A 730 kg unmanned aeroplane stops by catching a cable stretched across the strip. A steel shank trails from a pivot under the belly. This part sits on its end and catches the cable.

- Shank: round, 14 mm, of hardenable alloy steel. It ends 595 mm from the pivot.
- The caught cable must lie about 695 mm from the pivot and close to the shank's line.
- Cable: 12 mm steel rope, held 80 mm above the ground. It comes from ahead and may first strike the shank's underside.
- Pull: 7.2 kN along the shank.
- With the shank 33° below level, the part may ride on the strip at every landing.
- Twelve a year.

The cable slides down the shank and has to drop into a throat that opens forward. I cut the shape from 14 mm plate, as thick as the shank, so the two weld flush but for the neck's upper corners, which stand 3 mm proud. A laser-cut profile needs no forging die at twelve a year.

The throat is 26 mm high with rounded corners, so a 12 mm rope enters freely. The cable lies within 8 mm of the shank's line, which holds bending in the shank to 7.2 kN × 8 mm / 269 mm³ = 214 MPa. The lower lip reaches 49 mm below that line and leaves a mouth about 60 mm high.

The pull passes over the throat through an arched limb. About 40 mm ahead of the throat's centre it is 25 mm deep and sees roughly 137 MPa with the cable on that line, or 181 MPa with it 8 mm below. Near the weld, where the neck is shallower, the lower cable gives about 217 MPa. Wear decides the steel instead: 42CrMo4, welded warm to the shank and then hardened to 42 HRC with it. A 34 mm radius at the heel lets it skid without digging in.

The loaded cable bends over the plate's edges. Square ones would give it almost no radius, and the hardened throat could cut its wires. Both edges are therefore rounded to 6 mm before hardening, from the weld along the underside, round the throat and out to the lip's tip. This also takes down the neck's lower corners, on which a sliding cable could snag. With square edges the limb would see 155 MPa in place of 181 MPa, but the hardened steel bears that, and the neck's 217 MPa, easily. The heel keeps its square edges, so it skids on the plate's full width.

The part in FreeCAD (millimetres):

```python
"""Hook shoe."""

import math
import FreeCAD as App
import Part
from FreeCAD import Vector


def outline(points):
    """The face of a polygon in the XZ plane; a third number rounds that corner."""
    places = [Vector(u, 0, v) for u, v, *_ in points]
    corners = []
    for i, (u, v, *radius) in enumerate(points):
        corner = places[i]
        if not radius:
            corners.append([corner])
            continue
        before = (places[i - 1] - corner).normalize()
        after = (places[(i + 1) % len(places)] - corner).normalize()
        half = before.getAngle(after) / 2
        reach = radius[0] / math.tan(half)
        middle = (before + after).normalize() * (radius[0] / math.sin(half) - radius[0])
        corners.append([corner + before * reach, corner + middle, corner + after * reach])
    edges = []
    for i, corner in enumerate(corners):
        if len(corner) == 3:
            edges.append(Part.Arc(*corner).toShape())
        edges.append(Part.LineSegment(corner[-1], corners[(i + 1) % len(corners)][0]).toShape())
    return Part.Face(Part.Wire(edges))


HOOK_D = 14
SHOE_NECK = 100


def make_hook_shoe():
    """About its throat, on the shank's line and 695 from the pivot; x points up the shank. The pulled cable lies on that line or up to 8 below it."""
    r = HOOK_D / 2
    face = outline([(SHOE_NECK, -r), (SHOE_NECK, r), (15, 44, 30), (-46, 44, 40), (-46, -36, 34), (26, -50), (-12, -14, 14), (-12, 12, 12), (22, 12, 20)])
    shoe = face.translated(Vector(0, -r, 0)).extrude(Vector(0, HOOK_D, 0))
    # The cable bends over these edges: from the throat the rounding runs on to the weld and to the lip's tip, which is sharp until then.
    throat = [e for e in shoe.Edges
              if all(abs(v.X + 12) < 1e-4 for v in e.Vertexes)
              and abs(abs(e.CenterOfMass.y) - r) < 1e-4]
    shoe = shoe.makeFillet(6, throat)

    # what is cut away to round the tip
    sides = Part.makePolygon([
        Vector(0, -HOOK_D, 2.5),
        Vector(0, -HOOK_D, 7.5),
        Vector(15, -HOOK_D, 7.5),
        Vector(15, -HOOK_D, -7.5),
        Vector(0, -HOOK_D, -7.5),
        Vector(0, -HOOK_D, -2.5),
    ])
    arc = Part.Arc(Vector(0, -HOOK_D, -2.5), Vector(2.5, -HOOK_D, 0), Vector(0, -HOOK_D, 2.5)).toShape()
    tip = Part.Face(Part.Wire(sides.Edges + [arc])).extrude(Vector(0, 2 * HOOK_D, 0))
    tip.Placement = App.Placement(Vector(19.6, 0, -46.7), App.Rotation(Vector(0, 1, 0), 27))
    return shoe.cut(tip).removeSplitter()


result = make_hook_shoe()
Part.show(result)
```
